A laptop rides open on a mobile robot, between two posts, and its hinge is too slack to hold the lid. This part steadies the lid's left edge from the left post; 50 are needed a year.

The datum is an M6 thread in the post's inner face. The lid's edge runs 3 mm inboard of that face. The lid's back passes through a point 107.6 mm ahead of the datum and 61.3 mm above it, and the lid leans 5 degrees, with its top forward. It is 10 mm thick, measured from its back toward the post, and has a plain rim 14 mm wide round the screen. Don't cover the screen or scratch the rim. Hard braking puts about 2 N on the part, fore or aft. The post's face is 40 mm wide, 20 to each side of the thread.

The lid's edge is well ahead of the post and tilted, so the part is an arm with a slanted jaw. Printed in PA12 it is one piece, needs no tool for fifty a year, and is kinder to the rim than metal.

The jaw is 28 mm high and leans with the lid. Its groove is 10.8 mm wide, 0.4 mm clear on each side, and open at top and bottom so that it slides along the edge. It covers 11 mm of the 14 mm rim and leaves the screen free. The closed side is 6.5 mm thick, the two lips 4.6 mm.

A flat foot, 30 x 32 mm, lies on the post with a 6.6 mm hole for the screw. The arm from foot to jaw is 6 mm thick and 13 to 17 mm deep. At most 2 N x 124 mm = 248 N mm bends it, which is under 2 MPa.

CAD program (FreeCAD, mm):

```python
"""Left clip."""

import math
import FreeCAD as App
import Part
from FreeCAD import Vector

PROFILE = 40
GANTRY_X = 188
GANTRY_Y = -28
GANTRY_IN = GANTRY_X - PROFILE / 2
SHELF_Z = 428
FASTENER = (25, 180, 2)
LAPTOP_Z = SHELF_Z + FASTENER[2]
LAPTOP_W = 330
LAPTOP_H = 28
LAPTOP_Y = -122
LID_T = 10
LID_LEAN = 5
CLIP_UP, CLIP_H, CLIP_T, CLIP_FOOT_Z = 190, 28, 6, 586
CLEAR = {3: 3.4, 4: 4.5, 5: 5.5, 6: 6.6, 8: 9}
X = Vector(1, 0, 0)


def outline(points):
    """A face within the corners (y, z); a third number rounds that corner."""
    path = []
    for before, corner, after in zip(points[-1:] + points[:-1], points, points[1:] + points[:1]):
        p = Vector(0, *corner[:2])
        a, b = (Vector(0, *before[:2]) - p).normalize(), (Vector(0, *after[:2]) - p).normalize()
        half, r = a.getAngle(b) / 2, corner[2] if len(corner) > 2 else 0
        if r:
            middle = (a + b).normalize()
            path.append([p + a * (r / math.tan(half)), p + middle * (r / math.sin(half) - r), p + b * (r / math.tan(half))])
        else:
            path.append([p])
    edges = []
    for here, onward in zip(path, path[1:] + path[:1]):
        if len(here) > 1:
            edges.append(Part.Arc(*here).toShape())
        if (here[-1] - onward[0]).Length > 1e-6:
            edges.append(Part.makeLine(here[-1], onward[0]))
    return Part.Face(Part.Wire(edges))


def prism(points, start, end):
    face = outline(points)
    face.translate(X * start)
    return face.extrude(X * (end - start))


LID = App.Placement(Vector(0, LAPTOP_Y + 3, LAPTOP_Z + LAPTOP_H), App.Rotation(X, LID_LEAN))  # the lid's back lies at y = 0
s = 1

origin = Vector(s * GANTRY_IN, GANTRY_Y, CLIP_FOOT_Z)


def seen(y, z):
    p = LID.multVec(Vector(0, y, CLIP_UP + z)) - origin
    return p.y, p.z


def jaw(wall, h, r):
    return [(*seen(y, z), r) for y, z in ((-wall, -h), (LID_T + wall, -h), (LID_T + wall, h), (-wall, h))]


def inward(a, b):
    return sorted((-s * a, -s * b))


clip = prism([(12, -16, 3), (12, 16, 3), (-14, 16, 6), seen(LID_T + 3, 2), seen(LID_T + 3, -CLIP_H / 2), (-18, -2, 4), (-18, -16, 3)], *inward(0, CLIP_T))
clip = clip.fuse(prism(jaw(5, CLIP_H / 2, 2), *inward(-4, 14))).removeSplitter()
clip = clip.cut(prism(jaw(0.4, CLIP_H, 0), *inward(GANTRY_IN - LAPTOP_W / 2 - 0.5, 15)))
clip = clip.cut(Part.makeCylinder(CLEAR[6] / 2, CLIP_T, Vector(0, 0, 0), X * -s))

result = clip.removeSplitter()
Part.show(result)
```
